When a gripper presses a connector onto a board, this fixed piece takes the force so that the jaws don't. Datum: centre of the frame's flat back; Z toward the part, jaws closing along Y.

- Part's top at Z 8; parts 3 to 13 mm wide along Y must not tip along the jaws
- Force 10 N toward the frame
- Frame: two 3.1 mm bores at (±8.7, 0), 4.4 mm deep, with side clamp screws at Z −2.5; the piece must come off without tools on its own side
- Moving arms rise to Z 0.2 within X ±4.1
- The shut jaws, within X ±4.1, leave about 1.6 mm each side of the X axis at Z 4 and 1.2 mm at Z 8
- Static drains into the frame
- 500 a year

The space is a narrow slot between closing jaws, so the piece is a thin bridge standing on two feet. I mill it from 7075.

The feet are round, 5 mm across and 4.1 mm high, and take the force straight into the frame's back. Each has a 2.99 mm seat for a pressed 3 mm dowel. A dowel 8 mm long, flush at the top, reaches 3.9 mm into the frame, past the clamp screw's axis.

Between the feet an arch 12 mm wide and 1.1 mm high clears the arms. The bridge above is 1.6 mm thick and 3 mm deep. With 10 N in the middle of a 17.4 mm span, the moment is 43.5 N mm and the stress at most 18 MPa. R1.6 fillets join it to the feet.

The nose is 1 mm thick, to pass between the shut jaws, and 14 mm long, so that the part rests along a line and can't tip along the jaws. Its tip, the undersides of the feet and the dowel seats are left bare of anodising, so that the static has a way through into the frame.

The model, in CadQuery:

```python
"""Backstop. Origin on the plane of its feet, which stand on the body. The nose rests on the part's top and presses it onto the board."""

import cadquery as cq

LEAD_IN = 0.3
BODY_AT = 14
BODY_T = 5.7
POST_X = 8.7
BRIDGE_AT, BRIDGE_T, BRIDGE_B, BRIDGE_EYE_D, BRIDGE_R, ARCH_W = 20.8, 3, 1.6, 5, 1.6, 12
NOSE_AT, NOSE_W, NOSE_B, NOSE_R = 27.7, 14, 1, 0.3  # 3 behind the tips when they grip
POST_D = 3
POST_SEAT = 2.99
BACK_AT = BODY_AT + BODY_T
UP = (True, True, False)


def both(x=0, y=0):
    return [(x, y), (-x, -y)]


arch = BRIDGE_AT - BACK_AT

bridge = (
    cq.Workplane("XY")
    .rect(2 * POST_X, BRIDGE_B)
    .extrude(arch + BRIDGE_T)
    .pushPoints(both(POST_X))
    .circle(BRIDGE_EYE_D / 2)
    .extrude(arch + BRIDGE_T)
    .edges("|Z")
    .filter(lambda e: abs(e.Center().x) < POST_X and abs(e.Center().y) > BRIDGE_B / 4)
    .fillet(BRIDGE_R)
)

nose = (
    cq.Workplane("XY")
    .box(NOSE_W, NOSE_B, NOSE_AT - BACK_AT, centered=UP)
    .edges("|Z")
    .fillet(NOSE_R)
)

backstop = (
    bridge.union(nose)
    .cut(cq.Workplane("XY").box(ARCH_W, BRIDGE_EYE_D, arch, centered=UP))
    .copyWorkplane(cq.Workplane("YX"))
    .pushPoints(both(y=POST_X))
    .cskHole(POST_SEAT, POST_D + 2 * LEAD_IN, 90)
)

result = backstop
```
